- The link between shoulder and elbow of a 4 kg robot arm; 60 a year.
- Datum: shoulder axis y, mid-plane y = 0, link pointing up z.
- It swings between turret ears 112 mm apart; the turret's nearest point below is at z = -109.
- With the link upright, a 3 mm mastering pin comes through the +y ear at x = 0, z = -72.
- Shoulder reducer: flange 107 mm, seat at y = -20, eight M5 on a 96 mm circle. Its motor and an 82 mm adapter pass through toward +y.
- Second shoulder bearing, 90 x 115 x 13, outer face at y = 54.
- Two elbow plates, 119 mm apart, centred at z = 228 and leaning 16° from z toward +x, with their hole patterns. Each has six M5 on a 95 mm circle and two 6 mm dowels.
- A motor measuring 78.1 mm across its corners enters there along y.
- A cable runs inside from shoulder to elbow. A conduit ring with an M8 stem sits behind z = 228.
- Peak shoulder torque: 217 N m.

The link must be hollow for two motors and a cable, and open on both sides at each end. That suits a sand casting in A356: one core forms the whole inside and leaves through the barrel and the head. A pattern is affordable at 60 a year.

The barrel is 158 mm across and 108 wide, which leaves 2 mm to each ear. The head is 110 mm across and 119 wide, with an 80 mm bore for the motor. Between them runs a nearly square beam with 6 mm walls and 1.5° of draft. At its slim part, about 109 x 90 mm, 217 N m gives some 4 MPa, so pouring sets the wall.

Barrel and head are milled from both sides. An inner web, 10 mm thick after machining, takes the reducer's screws. The bearing's outer ring is bonded into a 115.05 mm bore, since a press fit would slacken as the aluminium warms.

The model, in FreeCAD:

```python
"""Upper arm."""

import math
import FreeCAD as App
import Part
from FreeCAD import Vector

X, Y, Z = Vector(1, 0, 0), Vector(0, 1, 0), Vector(0, 0, 1)
PITCH = {3: 0.5, 4: 0.7, 5: 0.8, 6: 1, 8: 1.25, 10: 1.5, 12: 1.75, 25: 1.5, 9.728: 0.907}
CORE = {3: 2.5, 4: 3.3, 5: 4.2, 6: 5, 8: 6.8, 10: 8.5, 12: 10.2, 25: 23.5, 9.728: 8.8}
LEAD_IN, DRILL_POINT, DRAFT = 0.5, 140, 1.5
PLAY = 0.04
BOND = 0.05
FLOAT = 0.5


def ring(count, circle, first=0):
    """Points evenly spaced on a bolt circle."""
    return polar(circle / 2, *(first + 360 * k / count for k in range(count)))


def polar(radius, *angles):
    return [(radius * math.cos(math.radians(a)), radius * math.sin(math.radians(a))) for a in angles]


HEAD_Z = 228
CHEEK_TILT = 16
BEAM = ((20, 72, 72, 48, 6), (55, 75, 58, 47, 6), (80, 74, 46, 46, 6), (110, 72, 41, 45, 6), (140, 67, 42, 45, 6), (180, 59, 48, 48, 6), (HEAD_Z, 50, 50, 52, 6))
BARREL_D, BARREL_Y, HEAD_D, HEAD_Y, CAST_WALL = 158, 54, 110, 59.5, 6
J2_SEAT_Y = -20
WEB_Y = (-24, -10)
WEB_BORE = 84
J2_BEARING = (90, 115, 13)
HEAD_BORE, HEAD_RING, HEAD_CIRCLE, DOWEL_ANGLE = 80, 17, 95, 60
HEAD_SCREWS, HEAD_DOWELS = ring(6, HEAD_CIRCLE, 30), ring(2, HEAD_CIRCLE, DOWEL_ANGLE)
CLAMP_BOSS = (18, 12)
CLAMP_SEAT = HEAD_D / 2 - 2.5
ZERO_D = 3
ZERO_DEPTH = 5
J2_ZERO_R = 72

# J2 strain-wave unit, size 25
R2_FLANGE, R2_SCREWS = 107, ring(8, 96, 22.5)


def on_x(x, points):
    return [Vector(x, u, v) for u, v in points]


def on_y(y, points):
    return [Vector(u, y, v) for u, v in points]


CENTRE = [(0, 0)]


def holes(places, along, d, depth, kind="drill", blind=False):
    return [cutter(at, along, d, depth, kind, blind) for at in places]


def zero_hole(at, along):
    """Takes the mastering pin."""
    return holes([at], along, ZERO_D, ZERO_DEPTH, "ream", True)


def spun(points):
    """A solid of revolution about z from (radius, z) points."""
    outline = [Vector(r, 0, z) for r, z in points]
    return Part.Face(Part.makePolygon(outline + outline[:1])).revolve(Vector(0, 0, 0), Z, 360)


def cutter(at, along, d, depth, kind, blind):
    """kind: drill, tap, ream, pocket (milled), or seat (bored, with a lead-in). The depth of a blind tap is that of its thread."""
    r = d / 2
    points = [(0, 0), (r + LEAD_IN, 0), (r, LEAD_IN), (r, depth)] if kind == "seat" else [(0, 0), (r, 0), (r, depth)]
    if blind:
        # The drill that goes first.
        core = {"tap": CORE.get(d), "ream": round(d - (0.2 if d > ZERO_D else 0.1), 1)}.get(kind, d)
        # How deep the drill's full diameter goes.
        drilled = depth + {"tap": 3 * PITCH.get(d, 0), "ream": 1.5}.get(kind, 0)
        r = core / 2
        if kind != "drill":
            points += [(r, depth), (r, drilled)]
        depth = drilled + r / math.tan(math.radians(DRILL_POINT / 2))
    tool = spun([*points, (0, depth)])
    tool.Placement = App.Placement(at, App.Rotation(Z, along))
    return tool


def rod(d, start, end, axis=Z, at=Vector(0, 0, 0)):
    return Part.makeCylinder(d / 2, abs(end - start), at + axis * min(start, end), axis)


def spline(points, start, end):
    """A cubic spline through points at parameters 0, 1, 2..., with the given end derivatives."""
    last = len(points) - 1
    second, second_last = points[0] + start * (1 / 3), points[-1] - end * (1 / 3)
    poles = [p * 6 for p in points[1:-1]]
    poles[0] = poles[0] - second * 1.5
    poles[-1] = poles[-1] - second_last * 1.5
    diagonal = [3.5] + [4.0] * (last - 3) + [3.5]
    for k in range(1, last - 1):
        diagonal[k] -= 1 / diagonal[k - 1]
        poles[k] = poles[k] - poles[k - 1] * (1 / diagonal[k - 1])
    poles[-1] = poles[-1] * (1 / diagonal[-1])
    for k in range(last - 3, -1, -1):
        poles[k] = (poles[k] - poles[k + 1]) * (1 / diagonal[k])
    curve = Part.BSplineCurve()
    curve.buildFromPolesMultsKnots([points[0], second, *poles, second_last, points[-1]],
                                   [4] + [1] * (last - 1) + [4], [float(k) for k in range(last + 1)], False, 3)
    return curve.toShape()


def half_oval(width, depth, n, draft):
    """Half a section, from +y over x = depth to -y. n = 2 is an ellipse, 6 nearly square."""
    lean = math.tan(math.radians(draft)) * abs(depth)
    turns = [k * math.pi / 400 for k in range(401)]
    rise = [math.sin(t) ** (2 / n) if 0 < k < 400 else 0 for k, t in enumerate(turns)]
    fine = [Vector(depth * r, (width - lean * r) * math.copysign(abs(math.cos(t)) ** (2 / n), math.cos(t)), 0) for t, r in zip(turns, rise)]
    run = [0]
    for a, b in zip(fine, fine[1:]):
        run.append(run[-1] + (b - a).Length)
    points = [fine[0]]
    for k in range(1, 16):
        s = run[-1] * k / 16
        i = max(j for j, length in enumerate(run) if length <= s)
        points.append(fine[i] + (fine[i + 1] - fine[i]) * ((s - run[i]) / (run[i + 1] - run[i])))
    points.append(fine[-1])
    ways = [Vector(way * depth, -lean, 0).normalize() * (run[-1] / 16) for way in (1, -1)]
    return spline(points, *ways)


def blended(rows, step=14):
    """Rows at even steps, on curves through the given ones that never overshoot."""
    rates = [[(v - u) / (b[0] - a[0]) for u, v in zip(a, b)] for a, b in zip(rows, rows[1:])]
    slopes = [rates[0], *([2 * p * q / (p + q) if p * q > 0 else 0 for p, q in zip(a, b)] for a, b in zip(rates, rates[1:])), [1, 0, 0, 0, 0]]
    count, out = round((rows[-1][0] - rows[0][0]) / step), []
    for i in range(count + 1):
        s = rows[0][0] + (rows[-1][0] - rows[0][0]) * i / count
        k = max(j for j, row in enumerate(rows[:-1]) if row[0] <= s)
        h = rows[k + 1][0] - rows[k][0]
        t = (s - rows[k][0]) / h
        out.append([(1 + 2 * t) * (1 - t) ** 2 * a + t * (1 - t) ** 2 * h * p + t * t * (3 - 2 * t) * b + t * t * (t - 1) * h * q
                    for a, b, p, q in zip(rows[k], rows[k + 1], slopes[k], slopes[k + 1])])
    return out


def skin(rows, wall=0, draft=0):
    """A smooth body along z, less a wall."""
    sections = []
    for z, back, front, width, n in blended(rows):
        b, f, w = back - wall, front - wall, width - wall
        section = Part.Wire([half_oval(w, f, n, draft), half_oval(w, -b, n, draft)])
        sections.append(section.translated(Vector(0, 0, z)))
    return Part.makeLoft(sections, True, False, False, 8)


HEAD = Vector(0, 0, HEAD_Z)


def at_head(points):
    """Points of the cheek plates, as they lie on the upper arm."""
    tilt = App.Rotation(Y, CHEEK_TILT)
    places = [HEAD + tilt.multVec(Vector(u, 0, v)) for u, v in points]
    return [(p.x, p.z) for p in places]


BEARING_FLOOR, BEARING_CORE, BARREL_BORE = BARREL_Y - J2_BEARING[2], J2_BEARING[1] - 6, BARREL_D - 2 * CAST_WALL - 2
UPPER_ARM_HOLES = [*holes(on_y(WEB_Y[0], CENTRE), Y, R2_FLANGE + PLAY, J2_SEAT_Y - WEB_Y[0], "seat"), *holes(on_y(J2_SEAT_Y, R2_SCREWS), Y, 5, WEB_Y[1] - J2_SEAT_Y, "tap"),
                   *holes(on_y(J2_SEAT_Y, CENTRE), Y, WEB_BORE, WEB_Y[1] - J2_SEAT_Y, "pocket"),
                   *holes(on_y(BARREL_Y, CENTRE), -Y, J2_BEARING[1] + BOND, J2_BEARING[2] + FLOAT, "seat"),
                   *(h for s in (-1, 1) for h in (*holes(on_y(s * HEAD_Y, at_head(HEAD_SCREWS)), Y * -s, 5, 11, "tap", True),
                                                  *holes(on_y(s * HEAD_Y, at_head(HEAD_DOWELS)), Y * -s, 6, 10, "ream", True))),
                   *holes(on_x(-CLAMP_SEAT - 3.5, [(0, HEAD_Z)]), X, CLAMP_BOSS[0] - 2, 3.5, "pocket"), *holes(on_x(-CLAMP_SEAT, [(0, HEAD_Z)]), X, 8, CLAMP_BOSS[1], "tap")]
UPPER_ARM_ZERO = zero_hole(Vector(0, BARREL_Y, -J2_ZERO_R), -Y)  # with the beam upright


def upper_arm_outside():
    outside = skin(BEAM, draft=DRAFT)
    outside = outside.multiFuse([rod(BARREL_D, -BARREL_Y, BARREL_Y, Y), rod(HEAD_D, -HEAD_Y, HEAD_Y, Y, HEAD)])
    return outside.removeSplitter()


def upper_arm_room(out=5):
    """What the core leaves; it runs out through the barrel and the head on both sides."""
    room = skin(BEAM, CAST_WALL, draft=DRAFT)
    room = room.cut([rod(BARREL_D - 2, -BARREL_Y, WEB_Y[1], Y), rod(BARREL_D - 2, BEARING_FLOOR - 5, BARREL_Y, Y)])
    room = room.multiFuse([rod(BARREL_BORE, -BARREL_Y - out, WEB_Y[0], Y), rod(WEB_BORE - 6, *WEB_Y, Y),
                           rod(BARREL_BORE, WEB_Y[1], BEARING_FLOOR - 5, Y), rod(BEARING_CORE, 0, BARREL_Y + out, Y)]).removeSplitter()
    room = room.multiFuse([rod(HEAD_D - 2 * CAST_WALL, HEAD_RING - HEAD_Y, HEAD_Y - HEAD_RING, Y, HEAD),
                           rod(HEAD_BORE, -HEAD_Y - out, HEAD_Y + out, Y, HEAD)]).removeSplitter()
    return room.cut(rod(CLAMP_BOSS[0], -HEAD_D / 2, CLAMP_BOSS[1] - CLAMP_SEAT, X, HEAD))


arm = upper_arm_outside().cut(upper_arm_room())
arm = arm.cut(UPPER_ARM_HOLES + UPPER_ARM_ZERO)

result = arm.removeSplitter()
Part.show(result)
```
